Two belt drives face each other in a balance trainer, and one block between them holds both return pulleys. Datum: the middle of the bed, x along the belts.

- Pulleys: upright axes at x = ±33, 50 mm across, 35.7 mm high over their bushes, centred 22.5 mm up, on 8 mm pins.
- Each belt pulls outward with 3.6 kN, and about 5.4 kN at the drive's peak.
- Two shock absorbers M14 x 1.5, 67 mm long, 21 mm up: one at y = -33.5 with its body's front at x = -53, the other at y = 33.5, x = 53. Each stops 30 J in 12 mm.
- Bed threads M6: (22, -33), (37, -33), (-22, 33), (-37, 33). Dowels 6 mm: (-17, -33), (17, 33).
- Rails stand at y = ±45, and sliders pass 48 mm up.

The absorbers are fitted before the block goes in. Ten a year.

Since the belts pull in opposite directions, I put both pulleys in one piece and let the pulls cancel inside it. It is milled from 6061: a base, a web across the middle, and an upper cheek.

The cheeks are 36 mm apart, which gives the pulleys 0.3 mm of play, and each is 4.5 mm thick. At the peak a pin presses on each with 2.7 kN, or 75 MPa over 4.5 x 8 mm. The holes are 0.02 mm under size, so the pins are a press fit.

The web is 14 mm thick and clears the pulleys' flanges by 1 mm. Its wings reach out to hold the absorbers in M14 x 1.5 threads.

The upper cheek is only 32 mm wide, so a key reaches the M6 screws from above. These lie past the absorbers' tail ends, and stay free with the absorbers in place. The block is 45 mm high, 3 mm under the sliders.

CAD program (OpenSCAD, mm):

```openscad
// Idler block. An idler stands on each side of its web, so that the two belts' pulls cancel.

$fn = 96;
eps = 0.01;

CLEAR_6 = 6.6;  // clearance hole, ISO 273
LEAD_IN = 0.5;
SLIP = 0.02;  // play of a dowel or spigot in the part that is lifted off it
DOWEL_D = 6;
PIN_TIGHT = 0.02;  // interference of a pressed dowel or axle
FOOT_H = 6;
BASE_T = 10;
BASE_TOP = FOOT_H + BASE_T;
BED_CUT = 1;
BED_Z = BASE_TOP - BED_CUT;
MOTOR_X = 461;
BELT_Z = 37.5;
BELT_PITCH = 8;
BELT_TEETH = 125;
PULLEY_TEETH = 18;
PULLEY_W = 35;
BELT_TURN = PULLEY_TEETH * BELT_PITCH;  // travel for one turn of a pulley
BELT_SPAN = (BELT_TEETH * BELT_PITCH - BELT_TURN) / 2;
IDLER_X = MOTOR_X - BELT_SPAN;
GAP_H = PULLEY_W + 1;
AXLE_D = 8;
AXLE_L = 45;
AXLE_SEAT_D = AXLE_D - PIN_TIGHT;  // in both cheeks
IDLER_BLOCK_L = 88;
IDLER_BLOCK_W = 86;
IDLER_BLOCK_R = 3;
WEB_T = 14;
WEB_H = 33;
CHEEK_W = 32;
CHEEK_T = BELT_Z - GAP_H / 2 - BED_Z;
IDLER_BLOCK_H = AXLE_L;
IDLER_SCREWS = [for (x = [22, 37], sy = [-1, 1]) [-sy * x, sy * 33]];  // behind the inner absorbers, which are locked at the bench
IDLER_DOWELS = [[-17, -33], [17, 33]];
ABSORBER_D = 14;
INNER_ABSORBER_Y = 33.5;
INNER_ABSORBER_Z = 36;

// Holes that enter at z = 0 and run down.
module holes(spots, d, depth) {
    for (p = spots)
        translate([p[0], p[1], -depth - eps])
            cylinder(d = d, h = depth + 2 * eps);
}

module lead_in(spots, d, size = LEAD_IN) {
    for (p = spots)
        translate([p[0], p[1], -2 * size])
            cylinder(r1 = d / 2 - size, r2 = d / 2 + size + eps, h = 2 * size + eps);
}

module box_up(l, w, h) {
    translate([-l / 2, -w / 2, 0])
        cube([l, w, h]);
}

IDLER_AXLES = [[-IDLER_X, 0], [IDLER_X, 0]];
WEB_THREADS = [for (sy = [-1, 1]) [sy * INNER_ABSORBER_Y, INNER_ABSORBER_Z - BED_Z]];

difference() {
    union() {
        linear_extrude(CHEEK_T)
            offset(r = IDLER_BLOCK_R)
                square([IDLER_BLOCK_L - 2 * IDLER_BLOCK_R, IDLER_BLOCK_W - 2 * IDLER_BLOCK_R], center = true);
        box_up(WEB_T, IDLER_BLOCK_W, WEB_H);
        box_up(WEB_T, CHEEK_W, IDLER_BLOCK_H);
        translate([0, 0, CHEEK_T + GAP_H])
            box_up(IDLER_BLOCK_L, CHEEK_W, IDLER_BLOCK_H - CHEEK_T - GAP_H);
    }
    translate([0, 0, IDLER_BLOCK_H]) {
        holes(IDLER_AXLES, AXLE_SEAT_D, IDLER_BLOCK_H);
        lead_in(IDLER_AXLES, AXLE_D);
    }
    translate([0, 0, CHEEK_T]) {
        holes(IDLER_SCREWS, CLEAR_6, CHEEK_T);
        holes(IDLER_DOWELS, DOWEL_D + SLIP, CHEEK_T);
    }
    translate([WEB_T / 2, 0, 0])
        rotate([90, 0, 90])
            holes(WEB_THREADS, ABSORBER_D, WEB_T);
}
```
